Needed: the screwed end closure of a hydraulic ram in a wheel dolly, 1,000 a year. It guides and seals the piston rod and stops the piston at full stroke. Distances run outward from the plane where the piston stops.

- Rod: 19.05 mm, hard chromed, sliding.
- Housing: 34.9 mm ram bore up to 9 mm; an oil inlet groove at 13 to 17 mm, which must stay open to the ram; a 37 mm sealing bore up to 29 mm; an M40 × 1.5 thread from 35 mm to the end face at 47 mm.
- Oil at 280 bar on the inner side. None may pass, along the rod or the housing.
- The piston can press on the stop with 8 kN.
- The rod comes back wet and gritty.
- It is screwed in and out on the bench, and must then pass through a 66 mm bore.

A rod sliding under side load needs a bearing metal. Free-cutting brass gives one without a separate bush, and can be turned and bored in one chucking, so that bore, land and thread are true to each other. The bore is 19.1 mm, 0.05 mm over the rod.

The inner end is a 27 mm nose, 19 mm long. It leaves about 4 mm all round for oil from the inlet groove, and its end face stops the piston: 8 kN on 286 mm² is 28 MPa.

Next come a 36.95 mm land with the housing seal, the thread and a 47.6 mm flange. The rod's seal groove lies further out. At 280 bar an O-ring would creep into the gap, so both grooves have room for a back-up ring on the dry side.

A 4 mm deep seat at the outer face takes a wiper against grit. Two 5 mm holes take a pin spanner, so the flange needs no hexagon.

CAD program (FreeCAD, mm):

```python
"""Gland. Its nose stops the piston at full stroke. Both seal grooves have room for a back-up ring on the dry side."""

import FreeCAD as App
import Part
from FreeCAD import Vector

BACKUP_W = 1.35
WIPER_W = 4
RING_W = 4
ROD_D = 19.05
HEAD_BORE = 37
HEAD_THREAD = 40
GLAND_NOSE, GLAND_NOSE_L, GLAND_LAND, GLAND_LAND_L, GLAND_THREAD_L, GLAND_D, GLAND_FLANGE = 27, 19, HEAD_BORE - 0.05, 15, 13, 47.625, 10
GLAND_BORE, GLAND_ROOT, GLAND_SEAL, ROD_GROOVE, ROD_SEAL, ROD_WIPER, GLAND_PINS = 19.1, 32.1, 25, 24, 43, 28.575, 38
GLAND_L = GLAND_NOSE_L + GLAND_LAND_L + GLAND_THREAD_L + GLAND_FLANGE


def cylinder(z, d, length):
    return Part.makeCylinder(d / 2, length, Vector(0, 0, z))


def chamfered_cylinder(z, d, length, chamfer):
    """A cylinder with a chamfer around its lower end."""
    cone = Part.makeCone(d / 2 - chamfer, d / 2, chamfer, Vector(0, 0, z))
    return cone.fuse(cylinder(z + chamfer, d, length - chamfer))


def groove(z, width, inner, outer):
    """A ring between two diameters, centred on z."""
    return cylinder(z - width / 2, outer, width).cut(cylinder(z - width / 2, inner, width))


land = chamfered_cylinder(GLAND_NOSE_L, GLAND_LAND, GLAND_LAND_L, 1)
thread = chamfered_cylinder(GLAND_NOSE_L + GLAND_LAND_L, HEAD_THREAD, GLAND_THREAD_L - 3, 1)

part = cylinder(0, GLAND_NOSE, GLAND_NOSE_L).multiFuse([
    land,
    thread,
    cylinder(GLAND_L - GLAND_FLANGE - 3, HEAD_THREAD - 2.2, 3),
    cylinder(GLAND_L - GLAND_FLANGE, GLAND_D, GLAND_FLANGE),
]).removeSplitter()
part = part.cut(cylinder(0, GLAND_BORE, GLAND_L))
part = part.cut(groove(GLAND_SEAL + BACKUP_W / 2, RING_W + BACKUP_W, GLAND_ROOT, GLAND_D))
part = part.cut(groove(ROD_SEAL + BACKUP_W / 2, RING_W + BACKUP_W, ROD_D, ROD_GROOVE))
part = part.cut(cylinder(GLAND_L - WIPER_W, ROD_WIPER, WIPER_W))

# for a pin spanner
pin_hole = cylinder(GLAND_L - 5, 5, 5).fuse(
    Part.makeCone(0, 5 / 2, 0.3 * 5, Vector(0, 0, GLAND_L - 5 - 0.3 * 5))
)
for x in (-GLAND_PINS / 2, GLAND_PINS / 2):
    part = part.cut(pin_hole.translated(Vector(x, 0, 0)))

result = part.removeSplitter()
Part.show(result)
```
